If a chemical drum leaks more than its shallow sump can hold, the surplus must run off through the cabinet's back wall to the plant's vented waste line, at about 110 L/min with the liquid 68 mm above the outlet's centre. The connecting piece sits in a 63.2 mm hole through the 12 mm polypropylene wall, centred 62 mm above the plant floor, and starts flush with the wall's inner face; outside, the socket of a 63 mm plastic waste pipe is pushed over it and welded, within the 284 mm between cabinet and room wall. It meets acids, ammonia solution and hydrogen peroxide at up to 60 °C, without pressure beyond that head, and 40 are needed a year.

The waste pipe's socket fits over 63 mm, so a length of standard 63 x 3 mm pipe already has the right outside and only has to be sawn square. Such pipe may measure up to 63.6 mm, though, and the hole in the wall is 63.2 mm: a length that is too thick is scraped down over its first 12 mm until it enters. Polypropylene stands the spilled chemicals for as long as a spill runs, and can be welded to the cabinet's back and, if the waste pipe is polypropylene too, into its socket. It doesn't stand them for good: concentrated sulphuric acid and warm hydrogen peroxide attack it, the acid quickly at 60 °C. Once a spill has run off, the sump is still full up to the stub's bore and must be drained first, since water that meets concentrated sulphuric acid there boils and spatters. Then the stub must be flushed with plenty of water and replaced if it has crazed or cracked.

The 57 mm bore passes the flow asked for. As an opening under 68 mm of head it gives 0.62 x 0.00255 m² x √(2 x 9.81 x 0.068) = 0.0018 m³/s, about 110 L/min. The bore is plain from end to end, with no valve or step that could hold back a spill.

Of the 70 mm length, 12 mm fills the wall and 58 mm stands out behind it. That leaves room for the socket and for the weld at the wall, and still 226 mm to the room's wall for the pipe to turn away.

The part in CadQuery (millimetres):

```python
"""Overflow stub. For a socket-welded waste pipe"""

import cadquery as cq

OVERFLOW_D = 63
OVERFLOW_WALL = 3
OVERFLOW_L = 70

outside = OVERFLOW_D
inside = OVERFLOW_D - 2 * OVERFLOW_WALL
length = OVERFLOW_L

result = (
    cq.Workplane("XY")
    .circle(outside / 2)
    .circle(inside / 2)
    .extrude(length)
)
```
